Four rotating nuts raise a platform on fixed screws, and one large gear keeps them in step. Each nut needs a gear of its own: this part.

- Large gear: module 2, 160 teeth, 20 degree pressure angle, 20 mm wide; its axis is 195 mm away and its lower face 1 mm below this part's.
- Nut: a neck of 35.015 mm passes through. A flange 58 mm across lies against the lower face, with three 5.5 mm holes on a 47 mm circle for M5 screws from below.
- A thrust bearing washer, 35 x 52 mm, lies on the upper face and presses with up to 4.1 kN. That face is 20 mm above the flange.
- Torque: up to 8.3 N m, at 120 rpm.
- Greased, behind a skirt.
- Number needed: 1,600 a year.

Centre distance and module settle the tooth count: 2 x 195 / 2 - 160 = 35 teeth, on a 70 mm pitch circle and 74 mm over the tips.

The teeth are lightly loaded. 8.3 N m at a radius of 35 mm is 237 N; over 19 mm of shared width and module 2 that is about 17 MPa of bending. C45 does this without hardening. Bore and rim are turned in one chucking, so the hobbed teeth run true to the bore.

The bore is 35.045 mm, 0.03 over the neck: it slides on and still centres. Three M5 threads on the 47 mm circle take the flange's screws. They are blind, 12 mm deep with the drill going to 14.4, so the bearing above has a whole face to lie on, with over 5 mm of steel behind it. The threads lie between bore and tooth roots, with 3.5 mm of wall to the bore.

The model, in CadQuery:

```python
"""Sleeve gear."""

import math
import cadquery as cq

LIFT_M = 2
SLEEVE_TEETH = 35
GEAR_W = 20
BACKLASH = 0.15
RADIAL = (35, 47, 7)
NUT_PCD = 47
M5_PITCH = 0.8
EDGE = 0.5  # lead-in chamfer, and the break of a cut edge that a hand meets
SLIP = 0.03
SHAFT_M5 = 0.015


def polar(r, angle):
    return r * math.cos(math.radians(angle)), r * math.sin(math.radians(angle))


def ring(pcd, count):
    return [polar(pcd / 2, 360 * k / count) for k in range(count)]


def tooth_gaps(module, teeth, width):
    """The gaps of an involute spur gear, 20 degrees, with a tooth on +x."""
    pitch, alpha = module * teeth / 2, math.radians(20)
    base, root, tip = pitch * math.cos(alpha), pitch - 1.25 * module, pitch + 1.2 * module

    def involute(r):
        a = math.acos(base / r)
        return math.tan(a) - a

    def half_gap(r):
        return math.degrees((math.pi * module / 2 + BACKLASH) / (2 * pitch) + involute(max(r, base)) - involute(pitch))

    radii = [base + (tip - base) * (k / 4) ** 1.5 for k in range(5)]
    left = [polar(r, half_gap(r)) for r in radii]
    right = [polar(r, -half_gap(r)) for r in reversed(radii)]
    gap = (
        cq.Workplane("XY")
        .moveTo(*polar(root, half_gap(root)))
        .lineTo(*left[0])
        .spline(left[1:], includeCurrent=True)
        .lineTo(*right[0])
        .spline(right[1:], includeCurrent=True)
        .lineTo(*polar(root, -half_gap(root)))
        .close()
        .extrude(width)
        .val()
    )
    return cq.Workplane("XY").polarArray(0, 180 / teeth, 360, teeth).eachpoint(lambda loc: gap.moved(loc))


def tip_d(module, teeth):
    return module * (teeth + 2)


gear = (
    cq.Workplane("XY")
    .circle(tip_d(LIFT_M, SLEEVE_TEETH) / 2)
    .circle((RADIAL[0] + SHAFT_M5 + SLIP) / 2)
    .extrude(GEAR_W)
    .edges("%CIRCLE")
    .chamfer(EDGE)
    .cut(tooth_gaps(LIFT_M, SLEEVE_TEETH, GEAR_W))
)

# M5 taps, blind, so that the thrust bearing has a whole face
taps = cq.Workplane("XY").pushPoints(ring(NUT_PCD, 3))
gear = gear.cut(taps.circle(5 / 2).extrude(12))
gear = gear.cut(taps.circle((5 - M5_PITCH) / 2).extrude(12 + 3 * M5_PITCH))

result = gear
```
